Four of these run level from the centre of a drone's landing gear to its four legs, and stop the legs from spreading. Measure from the centre, along the brace.

A split hub grips the inner end in a 15 mm round seat that reaches 48 mm out. The braces meet there as two crossing lines, 69° apart at the narrow side, and their ends must not touch. The leg's axis crosses at 370.7 mm; the leg is 22 mm thick and stands at 73.5° to the brace. A forked collar on it, 15.3 mm between cheeks, holds the brace with an M4 cross bolt at 339.7 mm.

A hard landing on one side pushes or pulls with about 300 N. Wet crops and chemicals. 4,000 a year.

The hub's seat and the fork both fix the outside at 15 mm, so stock round tube, sawn and cross-drilled once, is the cheapest answer. I choose 6063-T6 with a 1.5 mm wall, painted against the chemicals.

The load is small for it: 300 N on the 51 mm² left beside the bolt hole is 6 MPa, and the bolt presses on the hole's walls with 300 / (2 x 4 x 1.5) = 25 MPa. Buckling would take about 9 kN.

The tube starts 21 mm from the centre. That leaves 27 mm in the hub's seat and about 11.5 mm between the corners of neighbouring ends. It stops 16 mm short of the leg's axis, where its nearer corner still clears the leaning leg by about 2 mm, so a plain square cut will do. The length is 333.7 mm, with a 4.3 mm hole 15 mm from the outer end.

The part in build123d (millimetres):

```python
"""Brace. x starts at the outer end, 354.7 from the landing gear's centre, and runs in toward the hub."""

import math
from functools import cache
from build123d import *

ARM_Z = 525
BEAM_Y = 150
BEAM_W = 30
BEAM_H = 55
DECK_BOTTOM = ARM_Z - BEAM_H / 2
GEAR_X = 211
GEAR_SPLAY = 7.5
GEAR_RAKE = 15
BRACE_D, BRACE_WALL, BRACE_Z, BRACE_START, BRACE_END = 15, 1.5, 150, 21, 16
TEE_SCREW = 31


def tan(a):
    return math.tan(math.radians(a))


def sin(a):
    return math.sin(math.radians(a))


def cos(a):
    return math.cos(math.radians(a))


def outline(points, radius=0):
    """A polygon; a point's third number, or radius, rounds that corner."""
    area = sum(a[0] * b[1] - b[0] * a[1] for a, b in zip(points, points[1:] + points[:1]))
    with BuildSketch() as sketch:
        Polygon(*[p[:2] for p in (points if area > 0 else points[::-1])], align=None)
        for p in points:
            if r := p[2] if len(p) > 2 else radius:
                fillet(sketch.vertices().sort_by_distance((*p[:2], 0))[0], r)
    return sketch.sketch


def rod(d, a, b, draft=0):
    """A round bar from a to b, d across at a; it narrows by the draft."""
    a, b = Vector(a), Vector(b)
    length, plane = (b - a).length, Plane(a, z_dir=b - a)
    return Solid.make_cone(d / 2, d / 2 - length * tan(draft), length, plane) if draft else Solid.make_cylinder(d / 2, length, plane)


def turned(profile):
    """A solid of revolution about z from points (radius, z)."""
    with BuildPart() as part:
        revolve(Plane.XZ * outline(profile), Axis.Z)
    return part.part


def bores(holes):
    """The room of holes (mouth, direction, diameter, depth, ...); a tapped hole stands at its major diameter, a blind one ends in the drill's point, and a sunk one names its countersink."""
    rooms = []
    for at, along, d, depth, *kind in holes:
        floor = Vector(at) + Vector(along).normalized() * depth
        rooms.append(Plane(floor, z_dir=-Vector(along)).location * Rot(0, 0, 90) * turned([(0, -d / 2 / tan(59)), (d / 2, 0), (d / 2, depth), (0, depth)]) if kind == ["blind"] else rod(d, at, floor))
        if "sunk" in kind:
            rooms[-1] += rod(kind[1], at, Vector(at) + Vector(along).normalized() * (kind[1] - d + 1) / 2, 45)
    return rooms


DOWN = (0, 0, -1)
CUT = Mode.SUBTRACT
LEG_Y = BEAM_Y + BEAM_W / 2
LEG_WAY = Vector(sin(GEAR_RAKE), cos(GEAR_RAKE) * sin(GEAR_SPLAY), -cos(GEAR_RAKE) * cos(GEAR_SPLAY))


def leg_point(z, sx=1, sy=1):
    """Where a leg's axis passes the height z."""
    p = Vector(GEAR_X, LEG_Y, DECK_BOTTOM) + LEG_WAY * ((z - DECK_BOTTOM) / LEG_WAY.Z)
    return Vector(sx * p.X, sy * p.Y, p.Z)


BRACE_WAY = Vector(*tuple(leg_point(BRACE_Z))[:2], 0)
BRACE_LENGTH = BRACE_WAY.length - BRACE_START - BRACE_END
BRACE_HOLES = [((TEE_SCREW - BRACE_END, 0, BRACE_D / 2), DOWN, 4.3, BRACE_D)]


@cache
def make_brace():
    with BuildPart() as brace:
        with BuildSketch(Plane.YZ):
            Circle(BRACE_D / 2)
            Circle(BRACE_D / 2 - BRACE_WALL, mode=CUT)
        extrude(amount=BRACE_LENGTH)
        add(bores(BRACE_HOLES), mode=CUT)
    return brace.part


result = make_brace()
```
